We need the plate that ties one end of a rail-carrying beam to a welded steel side frame. There are four in each robot, 6,000 a year.

Measure from the frame rim's inner faces: u from the upright face, v down from the top face. The rim's inner corner has a 30 mm radius, and the plate is welded to the rim.

- The beam is held by three M4 screws from inside, at u 27.5, v 117, 137 and 157. Each is tightened to about 4 kN.
- The outer cover's M4 screw passes at u 32.5, v 32, into a nut behind the plate.
- Two M5 cap screws, heads 8.5 mm, must pass right through at (9, 31) and (38.5, 12).

Cover and beam are 4 mm apart, of which about 1 mm is kept for shims. Stay within u 53 and v 180. The beam end weighs down with up to 100 N, 20 mm inboard. Indoor use, wiped with alcohol.

With 1 mm kept for shims, 3 mm of thickness is left, and that holds only about four M4 threads. The steel grade follows from this. The threads' shear area is about 28 mm², which S355 holds to 28 x 205 = 5.7 kN, above the 4 kN of preload. Soft DC01, with a yield that may be as low as 140 MPa, would give way at about 2.3 kN.

The 100 N load hardly counts: 100 x 20 / 40 = 50 N on the outer screws.

The plate is laser-cut flat, 47.5 x 165 mm, with one corner rounded to 30 mm so that it lies against the rim for welding. Three holes are tapped M4. The cover's screw gets a plain 4.5 mm hole, since its thread is in the nut. Two 10 mm holes let the M5 heads and their key through. It is powder coated with the frame, the threads masked.

The model, in CadQuery:

```python
"""Beam plate. In the brief's measures x = 281.5 - u and y = 660 - v, so y points up; z = 0 is the middle of the thickness."""

import cadquery as cq

CLEAR = {2: 2.4, 3: 3.4, 4: 4.5, 5: 5.5}
DEPTH = 567
FRAME_TOP = 662
FRAME_R = 32
SHEET = 2
PLATE = 3
INNER_X = DEPTH / 2 - SHEET
INNER_TOP = FRAME_TOP - SHEET
CORNER_SCREW_X, CORNER_SCREW_Z = 249, (48, 628)
STRAP_X = 238
STRAP_BOTTOM = 495
ACCESS_D = 10
TOP_PORTS = [(272.5, 629), (243, 648)]
BEAM_SCREW_X = 254
BEAM_SCREW_Z = (503, 523, 543)

CORNER_HOLES = [(CORNER_SCREW_X, z) for z in CORNER_SCREW_Z]
BEAM_PLATE_HOLES = [(BEAM_SCREW_X, z) for z in BEAM_SCREW_Z]

plate = (
    cq.Workplane("XY", origin=(STRAP_X - 4, STRAP_BOTTOM, 0))
    .box(INNER_X - (STRAP_X - 4), INNER_TOP - STRAP_BOTTOM, PLATE, centered=(False, False, True))
    .edges("|Z and >X and >Y")
    .fillet(FRAME_R - SHEET)
)

result = (
    plate.faces(">Z")
    .workplane(origin=(0, 0, 0))
    .pushPoints(TOP_PORTS)
    .hole(ACCESS_D)
    .pushPoints(CORNER_HOLES[1:])
    .hole(CLEAR[4])
    .pushPoints(BEAM_PLATE_HOLES)
    .hole(4)
)
```
